Over each wheel of a greenhouse robot sits a box-shaped cover. This is the left one's outer skin: side and top. A separate sheet closes its inner end.

Datum: the robot's middle plane, the floor, and the end plate's inner face.
- Leg: a ledge 715 mm up, 266 to 298 mm from the middle plane, with M5 nuts at 285, at 26, 186 and 346 from the end plate.
- End plate: holes for M5, 440 from the middle plane, 430, 454 and 684 up.
- Closing sheet: its face is 372 from the end plate, with M5 holes at 440, 454 and 684 up.
- Mudguard: 417 to 420 up, ending 451.5 from the middle plane.
- The tyre reaches out to 450; table legs stand at 525.

The top must be level with the deck, 718 up, and a hand controller of 0.3 kg lies on it. Two spare M5 mounting points are wanted near the end plate. It comes off for work on the leg. Drips, knocks, bare hands; 100 a year.

Side and top in one sheet leave no seam along their common edge where drips would enter, so I fold both from 3 mm 5052. At both ends of that edge, though, the bend reliefs leave the corner open, 7 x 7 mm in the top and 8 mm down the side, and drips would get in there. So both corners are filled with black polyurethane sealant after coating, from inside against tape, flush with the top, the side and the end. It cures before the cover is fitted, so it doesn't stick to the end plate or the closing sheet, and comes off with the cover. The side's outer face is 455 mm from the middle plane: it clears the tyre and leaves 70 mm to the table legs. It reaches down to 417 and covers the mudguard's edge.

The top is 189 mm wide and lies on the leg's ledge, which brings it level with the deck. Three M5 screws go down into the ledge's nuts.

Each end of the side has a 27 mm flange turned inward. They stiffen the side against knocks, and carry clinch nuts for the end plate's three screws and the closing sheet's two. With every screw driven from outside, the cover comes off without a second hand behind it. Two more nuts in the top are the spare points. The side also has an upright slot, 72 x 12.

At 372 mm it is brushed, with 0.3 mm off the edges, then powder-coated.

The part in CadQuery (millimetres):

```python
"""Left pod.

x counts from the robot's middle plane and z from the floor, as in the brief. y counts from the robot's middle, so the
end plate's inner face lies at y = -826. The pod is drawn on the right side (+x) and mirrored to the left at the end.
"""

import cadquery as cq

HALF_LENGTH, HALF_WIDTH, DECK_Z = 830, 455, 718
SHEET = 3
THICK_SHEET = 4
EDGE_BREAK = 0.3  # on the cut edges, for the hands and for the coat
END_Y = HALF_LENGTH - THICK_SHEET  # inner face of an end plate
LEG_X = 266  # inner face of a leg
FLOOR_Z = 420  # upper face of the mudguard
FENDER_Z = FLOOR_Z - SHEET
POD_Y = 454  # the pod's inner end, where the closing sheet lies against it
POD_SLOT, POD_SLOT_AT = (72, 12), (-515, 476)
NOSE_LEDGE = 30
CLEARANCE = 5.5  # holes for the M5 screws
CLINCH = 6.4  # holes for the M5 clinch nuts

POD_X, POD_SCREW_Z = 440, (684, 454, 430)
MID_Y = -(END_Y + POD_Y) / 2
END_POD = [(POD_X, z) for z in POD_SCREW_Z]
POD_TOP = [(285, MID_Y + s) for s in (-160, 0, 160)]
POD_SPARE = [(x, NOSE_LEDGE / 2 + SHEET - END_Y) for x in (310, 425)]  # they plug two spare mounting points
POD_BACK = END_POD[:2]

BEND = 2 * SHEET  # outside radius; the inside radius is one thickness
GAP = 7  # keeps the top bend short of the pod's ends
FLANGE = 27
WALL_X = HALF_WIDTH - SHEET
BEND_X = HALF_WIDTH - BEND
FLANGE_X = HALF_WIDTH - FLANGE
FLANGE_Z0, FLANGE_Z1 = FLOOR_Z + 1, DECK_Z - 8

# wall and top flange
pod = (
    cq.Workplane("XZ", origin=(0, -POD_Y - GAP, 0))
    .moveTo(LEG_X, DECK_Z)
    .lineTo(BEND_X, DECK_Z)
    .tangentArcPoint((HALF_WIDTH, DECK_Z - BEND), relative=False)
    .lineTo(HALF_WIDTH, FENDER_Z)
    .lineTo(WALL_X, FENDER_Z)
    .lineTo(WALL_X, DECK_Z - BEND)
    .tangentArcPoint((BEND_X, DECK_Z - SHEET), relative=False)
    .lineTo(LEG_X, DECK_Z - SHEET)
    .close()
    .extrude(END_Y - POD_Y - 2 * GAP)
)

# the flat of the top flange runs on past the bend; sealant, which isn't drawn, fills the corner at each end of this bend
top = cq.Workplane("XY", origin=(LEG_X, -END_Y, DECK_Z - SHEET)).box(
    BEND_X - 1 - LEG_X, END_Y - POD_Y, SHEET, centered=False
)

# wall and end flanges
ends = (
    cq.Workplane("XY", origin=(0, 0, FLANGE_Z0))
    .moveTo(FLANGE_X, -POD_Y)
    .lineTo(BEND_X, -POD_Y)
    .tangentArcPoint((HALF_WIDTH, -POD_Y - BEND), relative=False)
    .lineTo(HALF_WIDTH, -END_Y + BEND)
    .tangentArcPoint((BEND_X, -END_Y), relative=False)
    .lineTo(FLANGE_X, -END_Y)
    .lineTo(FLANGE_X, -END_Y + SHEET)
    .lineTo(BEND_X, -END_Y + SHEET)
    .tangentArcPoint((WALL_X, -END_Y + BEND), relative=False)
    .lineTo(WALL_X, -POD_Y - BEND)
    .tangentArcPoint((BEND_X, -POD_Y - SHEET), relative=False)
    .lineTo(FLANGE_X, -POD_Y - SHEET)
    .close()
    .extrude(FLANGE_Z1 - FLANGE_Z0)
)

slot = (
    cq.Workplane("YZ", origin=(WALL_X, 0, 0))
    .center(*POD_SLOT_AT)
    .slot2D(*POD_SLOT, 90)
    .extrude(SHEET)
)

pod = pod.union(top).union(ends).cut(slot)


def is_border(edge):
    """An edge of the outline or of the slot, neither across the sheet's thickness nor along a bend."""
    center = edge.Center()
    across = abs(edge.Length() - SHEET) < 0.001
    bend_line = edge.Length() > 280 and center.x > POD_X and center.z > FENDER_Z + 1
    return not (across or bend_line)


# What the brush takes off, on both sides; round holes come later and stay square for their fasteners.
pod = pod.edges().filter(is_border).chamfer(EDGE_BREAK)

deck = cq.Workplane("XY", origin=(0, 0, DECK_Z))
pod = (
    pod.cut(deck.pushPoints(POD_TOP).circle(CLEARANCE / 2).extrude(-SHEET))
    .cut(deck.pushPoints(POD_SPARE).circle(CLINCH / 2).extrude(-SHEET))
    .cut(
        cq.Workplane("XZ", origin=(0, -END_Y + SHEET, 0))
        .pushPoints(END_POD)
        .circle(CLINCH / 2)
        .extrude(SHEET)
    )
    .cut(
        cq.Workplane("XZ", origin=(0, -POD_Y, 0))
        .pushPoints(POD_BACK)
        .circle(CLINCH / 2)
        .extrude(SHEET)
    )
)

result = pod.mirror("YZ")
```
